- The deck of a racing quadcopter: it ties six posts and two camera side plates together and carries the battery. One per craft, 1,000 a year.
- Datum: craft's axis, nose toward −y.
- M3 screws into posts at (±28, ±28) and (±7.5, 70).
- Side plates are 2.5 mm thick, centred at x = ±11.25. Each has a 6 mm long tab at y = −27, and from y = −37 forward it rises past the deck.
- Propeller tips sweep to 47.8 mm from the axis on the diagonals, just below deck level.
- A 20 mm strap passes round the pack and under the deck, near the middle.
- Two 4.4 mm battery leads turn up behind the tail, at about y = 77 and beyond.
- The printed antenna mount on the rear posts has a guard wall, 1.2 mm thick, that keeps the leads off the deck's edge. It follows the rear edge and its notch at 0.2 mm, out to x = ±6.5.
- At full thrust, pack and action camera press down with 36 N.

Six fixed screws and the strap draw most of this outline. Four ears reach out to the main posts but end about 45 mm from the axis, short of the blades' sweep. Between the ears the plate narrows to a 41 mm waist, which keeps the strap from wandering. The tail tapers to the rear posts and stops at y = 75, ahead of the leads. A notch between the rear screws, in to y = 69.5, takes the middle of the mount's guard.

The plate is 2 mm phenolic laminate, routed flat. The posts share out the 36 N, so thickness is better saved here than in parts that stand free. Windows take out weight and leave ribs between the screws.

Each side plate gets a closed slot at y = −27 and a second slot that opens into the front edge, where its nose rises past the deck. The slots are 2.75 mm wide, giving 0.25 mm of play. Their corners carry 0.85 mm radius reliefs, since a round cutter would otherwise leave material where the square tabs must seat.

The part in CadQuery (millimetres):

```python
"""Top plate."""

import math
import cadquery as cq

ARM_ANGLES = (225, 315, 45, 135)  # front right, front left, rear left, rear right
TOP_T = 2
SIDE_T = 2.5
BAY_W = 20
M3_CLEAR = 3.2
POSTS = 56  # square of the main standoffs
POST_R = POSTS / math.sqrt(2)
TAIL_SPAN, TAIL_Y = 15, 70
TAIL_POSTS = [(-TAIL_SPAN / 2, TAIL_Y), (TAIL_SPAN / 2, TAIL_Y)]
SLOT_X = (BAY_W + SIDE_T) / 2
TAB, TAB_PLAY = 6, 0.25
RELIEF_R = 0.85  # the slots' corners are relieved for the cutter
TOP_TAB_Y, HOOK_Y = -27, -37
TOP_EDGE = [(0, -33, 7), (7.5, -40, 3), (16.5, -40, 4), (23, -33, 6), (30.5, -34, 4), (34.5, -27, 4), (25, -18, 12), (20.5, -8, 12), (20.5, 12, 12), (25, 19, 8),
            (34.5, 25.5, 4), (31, 33, 4), (19, 36, 6), (14.5, 45, 10), (15.5, 54, 10), (11.5, 67, 8), (12, 75, 4), (4, 75, 1.5), (3, 69.5, 2.5)]
TOP_EYE = [(0, -25.5, 3), (5, -21, 3), (5.5, -15, 3), (0, -9, 3.5)]
MID_WINDOW = [(4.3, -6, 3), (10, -5.5, 4), (13, 0, 6), (12.7, 17.5, 3), (4.3, 13.5, 4)]
REAR_WINDOW = [(3.8, 24, 2.5), (10.8, 26, 3), (10.5, 40, 2.5), (4, 40, 2.5)]
TAIL_WINDOW = [(3.3, 45.5, 2), (8.8, 47, 2.5), (8, 62.5, 1.8), (3.5, 62.5, 1.8)]


def polar(r, angle):
    """The point r along a direction."""
    return r * math.cos(math.radians(angle)), r * math.sin(math.radians(angle))


def outline(corners):
    """A closed wire from corners (x, y, radius), each rounded by a tangent arc."""
    points, ends = [cq.Vector(x, y) for x, y, _ in corners], []
    for k, (_, _, radius) in enumerate(corners):
        p = points[k]
        back, on = (points[k - 1] - p).normalized(), (points[(k + 1) % len(points)] - p).normalized()
        half = math.acos(back.dot(on)) / 2
        run = radius / math.tan(half)
        ends.append((p + back * run, p + (back + on).normalized() * (radius / math.sin(half) - radius), p + on * run))
    wire = cq.Workplane("XY").moveTo(ends[-1][2].x, ends[-1][2].y)
    for first, middle, last in ends:
        wire = wire.lineTo(first.x, first.y).threePointArc((middle.x, middle.y), (last.x, last.y))
    return wire.close()


def flipped(corners):
    return [(-x, y, r) for x, y, r in reversed(corners)]


def symmetric(half):
    return outline(half + [c for c in flipped(half) if c[0]])


def on_arms(r):
    return [polar(r, angle) for angle in ARM_ANGLES]


def tab_slots(rows):
    """Slots for the side plates' tabs, their corners relieved for the cutter."""
    w, length = SIDE_T + TAB_PLAY, TAB + TAB_PLAY
    dx, dy = w / 2 - 0.6 * RELIEF_R, length / 2 - 0.6 * RELIEF_R
    centres = [(side * SLOT_X, y) for side in (-1, 1) for y in rows]
    corners = [(x + i * dx, y + j * dy) for x, y in centres for i in (-1, 1) for j in (-1, 1)]
    slots = cq.Workplane("XY").pushPoints(centres).rect(w, length).extrude(TOP_T)
    return slots.union(cq.Workplane("XY").pushPoints(corners).circle(RELIEF_R).extrude(TOP_T))


plate = symmetric(TOP_EDGE).extrude(TOP_T)
plate = plate.cut(symmetric(TOP_EYE).extrude(TOP_T))
for window in (MID_WINDOW, REAR_WINDOW, TAIL_WINDOW):
    plate = plate.cut(outline(window).extrude(TOP_T)).cut(outline(flipped(window)).extrude(TOP_T))
holes = cq.Workplane("XY").pushPoints(on_arms(POST_R) + TAIL_POSTS).circle(M3_CLEAR / 2).extrude(TOP_T)
plate = plate.cut(holes)
plate = plate.cut(tab_slots([TOP_TAB_Y, HOOK_Y - TAB / 2]))  # the front pair open into the edge

result = plate
```
